Rear end of a servo motor: it carries the rear bearing and the encoder. Datum: joint face to the frame, z = 0, rearward negative.

- Frame: 78.5 mm square, register 70 mm and 3 deep, M4 screws at radius 41, at 59° and every 90°, 2 mm dowel at (37, 14).
- Bearing: 28 x 8 mm, front at z = 0, sliding, 188 N radial; 1.6 mm of spring and shim behind.
- Shaft: 8 mm; a 12 mm hub turns from z = -14.
- Winding board: 38 to 64 mm diameter, to z = -3.1. Its header, 13.6 x 6 at y = -28.2, reaches z = -5.7; its plug, 12.6 x 2.4, enters from -y at z = -4.4.
- Coil bobbins: 66.5 mm across, to z = -2.1; their live pins pass the board, to z = -3.8.
- Encoder, seated at z = -12: 24 mm register; M2.5 screws at radius 18 (35°, 145°, 270°), 3.5 mm in.
- Sealed cap: 47 mm round, with a neck 23 mm wide to y = -36.5 for the encoder's cable; M2.5 screws at (±7, -26) and (±15, 22), 3 mm in.
- Cable cover: flat at y = -40, 30 wide.
- Mounting bolts: 7 mm holes in the front flange, on a 90 mm circle at 45° and every 90°; the corners behind them stay clear.

100 °C. 20,000 a year.

Three things must be coaxial here: frame spigot, bearing seat and encoder register. I die-cast the bracket in A380, turn those faces and paint the outside.

The bearing boss stands up inside the winding board, 33 mm across against the board's 38 mm bore, so bearing and board share the same length. The 28 mm seat runs to z = -9.6 and takes bearing, spring and shim. Round the boss a cup 6 mm deep clears the board, and a pocket 0.7 mm deeper leaves 1 mm over the header.

Two cap screws stand right behind that pocket. Their holes are blind with flat ends, which keeps 0.9 mm of wall and no leak path. The shaft passes a 9 mm bore, with a 15 mm recess before the turning hub.

The corners are cut back to 2.5 mm ears for the M4 heads. A 13.6 x 3.6 mm window in the flat lets the phase plug in.

The model, in build123d:

```python
"""Rear bracket."""

import functools
import math
from build123d import *

SEAM_Z = 34.5  # the joint face to the frame. Heights named _Z count from the motor's rear end; the part itself has this face at z = 0
DECK_Z = 22.5  # the bracket's machined back, which carries encoder and cap
STOCK = 0.5  # on cast faces that are machined
DRAFT = 1.5
CORE_DRAFT = 3
BLEND = 0.8  # inside corners of castings
LEAD = 0.3  # lead-in chamfers
REGISTER_PLAY = 0.01
DOWEL_HOLE = 2.1
PITCH = {2.5: 0.45, 3: 0.5, 4: 0.7, 5: 0.8}  # metric coarse
TAP_DRILL = {2.5: 2.05, 3: 2.5, 4: 3.3, 5: 4.2}
DRILL_POINT = 140  # degrees
SMALL = 2.5
SMALL_L = 6
LONG_L = 8
TIE_CLEAR = 4.5
TIE_R, TIE_OFFSET = 41, 14  # each lies this angle anticlockwise of a bolt hole
PLATE_D = 58
BODY, RELIEF_AT, RELIEF_R, BODY_EDGE = 78.5, 25, 9.5, 1.5
REGISTER_D, REGISTER_L, BRACKET_SPIGOT_L = 70, 3, 2.7  # the stator stops on its shoulder
BRACKET_DOWEL = (37, 14)
PAD_Y = 40
PAD_W = 30
EAR_T, BRACKET_T, NOTCH_AT = 2.5, 6, 16
DOME_D, DOME_T, CUP_D = 73, 2.5, 67.4
BOSS_D, DUST_BORE, SPIGOT_D, SPIGOT_H = 33, 9, 24, 1.5
HUB_ROOM_D, HUB_ROOM_H = 15, 1.2  # recess before the turning disc hub
WINDOW_W, WINDOW_H, WINDOW_DEPTH = 13.6, 3.6, 8.5  # way for the phase plug
PHASE_ROOM = 1  # over and round the phase header, in a pocket of the bracket's floor
DECK_POINT = 180  # the deck's tapped holes end flat, which keeps a sound wall under that pocket
REAR_OD = 28
REAR_W = 8
WAVE_ID = 23
WAVE_H = 1.4
SHIM_T = 0.2
SHEET = 0.5
SHEETS = 50
OUTER_CHEEK = 17.6
RING_T = 1
PHASE_HEADER_W = 13.6
PHASE_HEADER_L = 6
PHASE_HEADER_H = 2.6
PHASE_HEADER_Y = -28.2
STACK = SHEET * SHEETS
STACK_Z = SEAM_Z + REGISTER_L
RING_Z = STACK_Z + STACK / 2 - OUTER_CHEEK - RING_T
WINDOW_Z = RING_Z - PHASE_HEADER_H / 2
CARRIER_T = 2.5
CARRIER_CIRCLE = 36
CAP_D = 47
NECK_W = 23
NECK_Y = 36.5
CAP_STEPS = [(30, 23.5), (36.5, 19.5)]  # beside the neck: width, and how far each stands toward -y
CAP_NEAR, CAP_FAR = (7, -26), (15, 22)  # its screws lie sunk in the neck and in two ribs on the far side
CAP_RIB_W = 9.5
CAP_SEAT = 5


def polar(radius, angle):
    return radius * math.cos(math.radians(angle)), radius * math.sin(math.radians(angle))


def lean(height, angle):
    return height * math.tan(math.radians(angle))


QUARTERS = (0, 90, 180, 270)
TIES = [polar(TIE_R, 45 + TIE_OFFSET + a) for a in QUARTERS]
CAP_SCREWS = [(i * x, y) for x, y in (CAP_FAR, CAP_NEAR) for i in (-1, 1)]
CARRIER_SCREWS = [polar(CARRIER_CIRCLE / 2, a) for a in (35, 145, 270)]  # uneven, so that the carrier fits one way


def half_section(points, rounds=(), radius=1):
    """A closed (radius, z) outline to revolve; the corners numbered in rounds get the radius."""
    with BuildSketch(Plane.XZ) as section:
        Polygon(*points, align=None)
        if rounds:
            fillet([v for v in section.vertices() if any(math.dist((v.X, v.Y), points[k]) < 1e-4 for k in rounds)], radius)
    return section.sketch


def drafted(sketch, z0, z1, angle=DRAFT):
    """The sketch at z0, extruded up or down to z1 and narrowing by the draft."""
    way = (0, 0, math.copysign(1, z1 - z0))
    with BuildPart() as block:
        extrude(sketch.moved(Location((0, 0, z0))), amount=abs(z1 - z0), dir=way)
        draft([face for face in block.faces() if abs(face.normal_at().Z) < 0.5], Plane((0, 0, z0), z_dir=way), angle)
    return block.part


def cored(sketch, z0, z1, angle=CORE_DRAFT, blend=BLEND):
    """The same as a pocket's core: the edges of its floor are blended."""
    with BuildPart() as core:
        add(drafted(sketch, z0, z1, angle))
        fillet(core.edges().filter_by_position(Axis.Z, z1 - 0.01, z1 + 0.01), blend)
    return core.part


def cored_pin(d, z0, z1, angle=DRAFT):
    """Half section of a pin that is d across at z0 and tapers toward z1."""
    return half_section([(0, z0), (d / 2, z0), (d / 2 - lean(abs(z1 - z0), angle), z1), (0, z1)])


def blind_depths(d, engaged):
    """How deep tap and drill go for a screw that enters so far."""
    tap = math.ceil(10 * (engaged + 1.5 * PITCH[d])) / 10
    return tap, tap + round(1.5 * PITCH[d] + 0.05, 1)


def blind_threads(face, places, d, engaged, point=DRILL_POINT):
    """Tapped holes in a face (a plane that looks outward). They end in metal, so that none passes a seal."""
    tap, drill = blind_depths(d, engaged)
    core = TAP_DRILL[d] / 2
    with BuildPart() as hole:
        revolve(half_section([(0, 0), (d / 2, 0), (d / 2, -tap), (core, -tap), (core, -drill), (0, -drill - lean(core, 90 - point / 2))]), Axis.Z)
    return [hole.part.moved(face.location * Location(place)) for place in places]


def body_outline():
    """The square, its corners relieved for the mounting bolts."""
    with BuildSketch() as outline:
        Rectangle(BODY, BODY)
        with PolarLocations((RELIEF_AT + BODY / 4) * math.sqrt(2), 4, 45, rotate=False):
            RectangleRounded(BODY / 2, BODY / 2, RELIEF_R, mode=Mode.SUBTRACT)
        fillet([v for v in outline.vertices() if max(abs(v.X), abs(v.Y)) > BODY / 2 - 0.01], BODY_EDGE)
    return outline.sketch


def pad_outline():
    with BuildSketch() as pad:
        with Locations((0, -PAD_Y - 0.7)):
            RectangleRounded(PAD_W, 7, 1, align=(Align.CENTER, Align.MIN))
    return pad.sketch


def cap_outline(grow=0.0, neck=0.0):
    """The cap seen along the axis: a circle with two ribs, which steps out to the neck for the encoder's cable."""
    with BuildSketch() as outline:
        Circle(CAP_D / 2 + grow)
        for width, reach in CAP_STEPS:
            Rectangle(width + 2 * grow, reach + grow, align=(Align.CENTER, Align.MAX))
        Rectangle(NECK_W + 2 * grow, NECK_Y + neck, align=(Align.CENTER, Align.MAX))
        fillet(outline.vertices().filter_by_position(Axis.Y, -2 * NECK_Y, -1), 1.3)
        for x, y in CAP_SCREWS[:2]:
            SlotCenterPoint((x / 2, y / 2), (x, y), CAP_RIB_W + 2 * grow)
        fillet([v for v in outline.vertices() if v.Y > 1 and math.hypot(v.X, v.Y) < CAP_D / 2 + grow + 0.1], 1.3)
    return outline.sketch


DECK, CUP_FLOOR = DECK_Z - SEAM_Z, -BRACKET_T
SPRING_FLOOR = -REAR_W - WAVE_H - SHIM_T
PHASE_FLOOR = RING_Z - PHASE_HEADER_H - PHASE_ROOM - SEAM_Z
BRACKET_SPIGOT_R, DECK_SPIGOT_R = (REGISTER_D - REGISTER_PLAY) / 2, (SPIGOT_D - REGISTER_PLAY) / 2
BRACKET_FACE = [(BRACKET_SPIGOT_R - LEAD, BRACKET_SPIGOT_L), (BRACKET_SPIGOT_R, BRACKET_SPIGOT_L - LEAD), (BRACKET_SPIGOT_R, 0)]
BRACKET_BORE = [(REAR_OD / 2 + 0.5, 0), (REAR_OD / 2, -0.5), (REAR_OD / 2, SPRING_FLOOR)]
BRACKET_DECK = [(DECK_SPIGOT_R - LEAD, DECK - SPIGOT_H), (DECK_SPIGOT_R, DECK - SPIGOT_H + LEAD), (DECK_SPIGOT_R, DECK)]
HUB_ROOM = [(HUB_ROOM_D / 2, DECK - SPIGOT_H), (HUB_ROOM_D / 2, DECK - SPIGOT_H + HUB_ROOM_H), (DUST_BORE / 2 - 0.3, DECK - SPIGOT_H + HUB_ROOM_H)]
DECK_THREADS = [(CAP_SCREWS, LONG_L - CAP_SEAT), (CARRIER_SCREWS, SMALL_L - CARRIER_T)]


@functools.cache
def bracket_casting():
    dome = CUP_FLOOR - DOME_T
    with BuildPart() as casting:
        add(drafted(body_outline(), STOCK, -BRACKET_T))
        with BuildSketch(mode=Mode.PRIVATE) as notch:
            with Locations((NOTCH_AT, NOTCH_AT)):
                Rectangle(BODY / 3, BODY / 3, align=Align.MIN)
        with PolarLocations(0, 4):
            add(drafted(notch.sketch, -BRACKET_T, -EAR_T, CORE_DRAFT), mode=Mode.SUBTRACT)  # cut back at each corner, where the screws' heads sit
        with BuildSketch(mode=Mode.PRIVATE) as plan:
            Circle(DOME_D / 2)
            add(pad_outline())
            Rectangle(PAD_W, PAD_Y - 3, align=(Align.CENTER, Align.MAX))
        add(drafted(plan.sketch, STOCK, dome))
        add(drafted(cap_outline(grow=0.6, neck=-0.1), dome, DECK - STOCK, CORE_DRAFT))  # the deck
        fillet(casting.faces().filter_by_position(Axis.Z, dome - 0.01, dome + 0.01)[0].inner_wires()[0].edges(), BLEND)
        revolve(cored_pin(SPIGOT_D + 1.2, DECK, DECK - SPIGOT_H - STOCK, CORE_DRAFT), Axis.Z)
        revolve(cored_pin(REGISTER_D + 1.1, 0, BRACKET_SPIGOT_L + STOCK, CORE_DRAFT), Axis.Z)
        revolve(half_section([(0, 2 * BRACKET_SPIGOT_L), (CUP_D / 2 + 0.15, 2 * BRACKET_SPIGOT_L), (CUP_D / 2 - 0.4, CUP_FLOOR), (BOSS_D / 2 + 0.35, CUP_FLOOR), (BOSS_D / 2, 0),
                              (REAR_OD / 2 - 0.3, 0), (REAR_OD / 2 - 0.75, SPRING_FLOOR + STOCK), (WAVE_ID / 2 - 1, SPRING_FLOOR + STOCK),
                              (WAVE_ID / 2 - 2, SPRING_FLOOR - STOCK), (DUST_BORE / 2 - 0.4, SPRING_FLOOR - STOCK), (DUST_BORE / 2 - 0.7, DECK - 3), (0, DECK - 3)],
                             rounds=(2, 3)), Axis.Z, mode=Mode.SUBTRACT)
        with BuildSketch(mode=Mode.PRIVATE) as pocket:
            with Locations((0, PHASE_HEADER_Y)):
                RectangleRounded(PHASE_HEADER_W + 2 * PHASE_ROOM, PHASE_HEADER_L + 2 * PHASE_ROOM, PHASE_ROOM)
        add(cored(pocket.sketch, CUP_FLOOR + BLEND, PHASE_FLOOR), mode=Mode.SUBTRACT)
    return casting.part


with BuildPart() as bracket:
    add(bracket_casting())
    revolve(half_section([(PLATE_D / 2, 2 * BRACKET_SPIGOT_L), (PLATE_D / 2, BRACKET_SPIGOT_L), *BRACKET_FACE, (BODY, 0), (BODY, 2 * BRACKET_SPIGOT_L)]), Axis.Z, mode=Mode.SUBTRACT)
    revolve(half_section([(0, 0), *BRACKET_BORE, (0, SPRING_FLOOR)]), Axis.Z, mode=Mode.SUBTRACT)
    revolve(half_section([(HUB_ROOM[-1][0], DECK - 5), *HUB_ROOM[::-1], *BRACKET_DECK, (BODY, DECK), (BODY, DECK - 5)]), Axis.Z, mode=Mode.SUBTRACT)
    split(bisect_by=Plane.XZ.offset(PAD_Y), keep=Keep.BOTTOM)
    for places, d in (([(0, 0)], DUST_BORE), (TIES, TIE_CLEAR), ([BRACKET_DOWEL], DOWEL_HOLE)):
        with Locations(*places):
            Hole(d / 2)
    for places, engaged in DECK_THREADS:
        add(blind_threads(Plane((0, 0, DECK), (-1, 0, 0), (0, 0, -1)), places, SMALL, engaged, DECK_POINT), mode=Mode.SUBTRACT)
    with BuildSketch(Plane.XZ.offset(PAD_Y)):
        with Locations((0, WINDOW_Z - SEAM_Z)):
            SlotOverall(WINDOW_W, WINDOW_H)
    extrude(amount=-WINDOW_DEPTH, mode=Mode.SUBTRACT)

result = bracket.part
```
